- Job: takes current from the top of a clamped thyristor stack to an M10 terminal straight above it.
- Datum: centre of its underside, on a molybdenum disc 38 mm across with a 7.2 mm hole. A 7 mm insulating nose passes through that hole.
- Clamped with 11.7 kN; the faces must be flat and parallel.
- Terminal: bolt on the stack's axis, top face 33.3 mm up, resting on a plastic seat 30.3 mm up.
- An earthed steel plate, 13.65 to 18.65 mm up, has its edge 20.5 mm from the axis. Keep 2.5 mm from it; a 0.5 mm sleeve is added.
- The lid's slot lies 22 to 26.5 mm from the axis and is 27 mm long. The lid goes on before the nut, and it is brittle.
- 785 A rms, between a cooled stack and a busbar.
- Made 20,000 times a year.

The terminal lies above the stack, with a clamp in between, so the strap has to go round. It runs out from a 38 mm pad, up a leg and back over the nut. The leg's inner face is 23 mm from the axis, exactly 2.5 mm from the plate.

Because the lid and nut go on first, the strap leaves the progressive die with its last fold open. Soft copper 3 mm thick bends round a 3 mm radius. Notches 3 mm deep on both edges make it bend at the fold instead of levering on the lid. They leave 19 x 3 = 57 mm², or 14 A/mm², which is hot for a free bar but acceptable on a path this short.

The pad is ground to 2.7 mm after bending and nickel plated. Its 7.2 mm hole continues the disc's, and the bolt hole is 11 mm.

CAD program (CadQuery, mm):

```python
"""Cathode strap."""

from math import sqrt, tan

import cadquery as cq

BASE_T = 9.5
WIDE_PLAY = 0.5
TERMINAL_Z = 50
STRAP_W, STRAP_T, BEND_R, STRAP_CORNER, STRAP_HOLE = 25, 3, 3, 1.2, 11
DC_LEG = 26
DC_TIP = 16
NOTCH_W, NOTCH_DEPTH = 5, 3
PAD_T, LAND, RUN_OUT = 2.7, 21.2, 23  # pads as ground, and how far from their middles, inside and outside a bend
CERAMIC_T = 1.5
CHIP_T = 2
CATHODE_D, CATHODE_T, GATE_HOLE = 38, 1, 7.2
LOWER_Z = BASE_T + CERAMIC_T
CHIP_Z = LOWER_Z + PAD_T
CATHODE_Z = CHIP_Z + CHIP_T
UPPER_Z = CATHODE_Z + CATHODE_T


def pad_stock():
    """What is ground off a contact pad after bending, to leave it flat and parallel within 0.01"""
    up = (True, True, False)
    below = cq.Workplane("XY", origin=(0, 0, -WIDE_PLAY)).box(2 * RUN_OUT, 2 * RUN_OUT, WIDE_PLAY, centered=up)
    above = cq.Workplane("XY", origin=(0, 0, PAD_T)).box(2 * LAND, 2 * RUN_OUT, WIDE_PLAY, centered=up)
    return below.union(above)


def band(bottom, top):
    """Strip bent from the pad up the leg and over, with a chamfered end."""
    outer = BEND_R + STRAP_T
    bend_x = outer - DC_LEG
    return (
        cq.Workplane("XZ")
        .moveTo(0, bottom)
        .lineTo(bend_x, bottom)
        .tangentArcPoint((-outer, outer))
        .lineTo(-DC_LEG, top - outer)
        .tangentArcPoint((outer, outer))
        .lineTo(DC_TIP, top)
        .lineTo(DC_TIP, top - STRAP_T)
        .lineTo(bend_x, top - STRAP_T)
        .tangentArcPoint((-BEND_R, -BEND_R))
        .lineTo(STRAP_T - DC_LEG, bottom + outer)
        .tangentArcPoint((BEND_R, -BEND_R))
        .lineTo(0, bottom + STRAP_T)
        .close()
        .extrude(STRAP_W / 2, both=True)
        .edges("|Z and >X")
        .chamfer(STRAP_CORNER)
    )


def strap():
    """A terminal: round contact pad, upright leg toward -x, and an end that is folded over its nut once the lid is on."""
    radius = BEND_R + STRAP_T / 2
    bottom, top = (PAD_T - STRAP_T) / 2, TERMINAL_Z - UPPER_Z
    pad = cq.Workplane("XY", origin=(0, 0, bottom)).circle(CATHODE_D / 2).extrude(STRAP_T)

    # the notches fan out round the fold
    fold = cq.Plane(
        origin=(BEND_R + STRAP_T - DC_LEG, 0, top - BEND_R - STRAP_T),
        xDir=(0, 1, 0),
        normal=(-1 / sqrt(2), 0, 1 / sqrt(2)),
    )
    near, far = BEND_R / 2, 2 * STRAP_T
    flare = tan(NOTCH_W / 2 / radius)
    notch = (
        cq.Workplane(fold)
        .workplane(offset=near)
        .center(STRAP_W / 2, 0)
        .ellipse(NOTCH_DEPTH, near * flare)
        .workplane(offset=far - near)
        .ellipse(NOTCH_DEPTH, far * flare)
        .loft()
    )

    return (
        band(bottom, top)
        .union(pad)
        .cut(notch)
        .cut(notch.mirror("XZ"))
        .faces(">Z")
        .workplane(origin=(0, 0, 0))
        .hole(STRAP_HOLE, STRAP_T)
        .cut(pad_stock())
    )


gate_hole = cq.Workplane("XY").circle(GATE_HOLE / 2).extrude(PAD_T)

result = strap().cut(gate_hole)
```
